The base of a bench robot needs a removable lid over its motor drivers, to the right of the fixed middle deck. 300 a year.

Datum: x from the right flank's inner face toward the middle, y back from the console's upper edge, z up from the deck surface.

- Rests on two cross bars, 40 mm wide, centred at y = 85 and 390, tops at z = -10.
- Fixed middle deck begins at x = 118.2; its top is at z = 0.
- Closes the deck from y = 1 (console) to y = 538.5 (rear panel).
- Held through the flank, 22 mm thick, by M4 screws at y = 40, 240 and 520, z = -5.
- Comes off upward with hand tools while the machine stands on its bench.
- Carries a 0.5 kg pendant and a hand leaning with 100 N.
- Hot solder and flux drop on it.

The lid must fill a long opening flush, hold a leaning hand and lift out. A flat aluminium bar does this without ribs or a frame. I make it 117.8 mm wide, which leaves a 0.4 mm seam to the middle deck, and 537 mm long, +0/-0.5. The opening is 537.5 mm long, and a bar of that full length has no play at the rear panel: sawn slightly long, it neither drops in nor lifts out. So the rear end stops 0.5 mm short of the panel, and 1 mm short at most.

The cross bars set the thickness at 10 mm. A leaning hand does most at the rear end, 128 mm past the second bar: 100 x 128 / (117.8 x 10² / 6) = 6.5 MPa, even without help from the screw there.

The fixings stay out of the top face, where solder would fill the screw heads. Three M4 threads, 9.5 mm deep, go into the edge against the flank. M4 x 30 screws pass the 22 mm flank and hold in 8 mm of thread.

A 0.5 mm bevel along both long top edges hides small differences in height at the seam. The bar is cut from profile that already has these bevels. Its width can vary by about 1 mm either way as extruded, more than the seam allows, so I order it 119 mm wide, and the shop mills the seam edge to 117.8 mm and bevels that edge again. Beyond that it only saws, drills, taps, breaks the end edges and anodises.

CAD program (CadQuery, mm):

```python
"""Right deck. Here x runs to the right from the machine's middle, so the flank's inner face is at x = 238; y and z are as in the brief."""

import cadquery as cq

PITCH = {3: 0.5, 4: 0.7, 5: 0.8, 6: 1, 8: 1.25, 12: 1, 16: 1}
LEAD_IN = 0.5
SHEET = 1.5

BASE_W = 520
BASE_D = 540
SIDE_T, DECK_T, DECK_SEAM, DECK_FRONT, DECK_GAP = 22, 10, 120, 1, 0.2
INNER_W = BASE_W / 2 - SIDE_T
DECK_PLAY = 0.5  # at the rear panel, so that the lid drops in and lifts out; length +0/-0.5
DECK_REAR = BASE_D - SHEET - DECK_PLAY
DECK_SCREW_Y = (40, 240, 520)


def tapped(body, m, plane, points, depth):
    """A blind thread, with the tap drill's hole three pitches deeper."""
    return (
        body.copyWorkplane(cq.Workplane(plane))
        .pushPoints(points)
        .cboreHole(m - PITCH[m], m, depth, depth + 3 * PITCH[m])
    )


def deck_panel(left, right):
    """A length of the deck, with a bevel along each seam."""
    return (
        cq.Workplane("XY", origin=(left, DECK_FRONT, -DECK_T))
        .box(right - left, DECK_REAR - DECK_FRONT, DECK_T, centered=False)
        .edges("|Y and >Z")
        .chamfer(LEAD_IN)
    )


def deck_lid(side):
    """It lies on the cross members, held by screws through the flank, and lifts off over the fuses (left) or the drivers (right)."""
    panel = deck_panel(*sorted((side * INNER_W, side * (DECK_SEAM + DECK_GAP))))
    flank = cq.Plane(origin=(side * INNER_W, 0, -DECK_T / 2), xDir=(0, 1, 0), normal=(side, 0, 0))
    return tapped(panel, 4, flank, [(y, 0) for y in DECK_SCREW_Y], 9.5)


result = deck_lid(1)
```
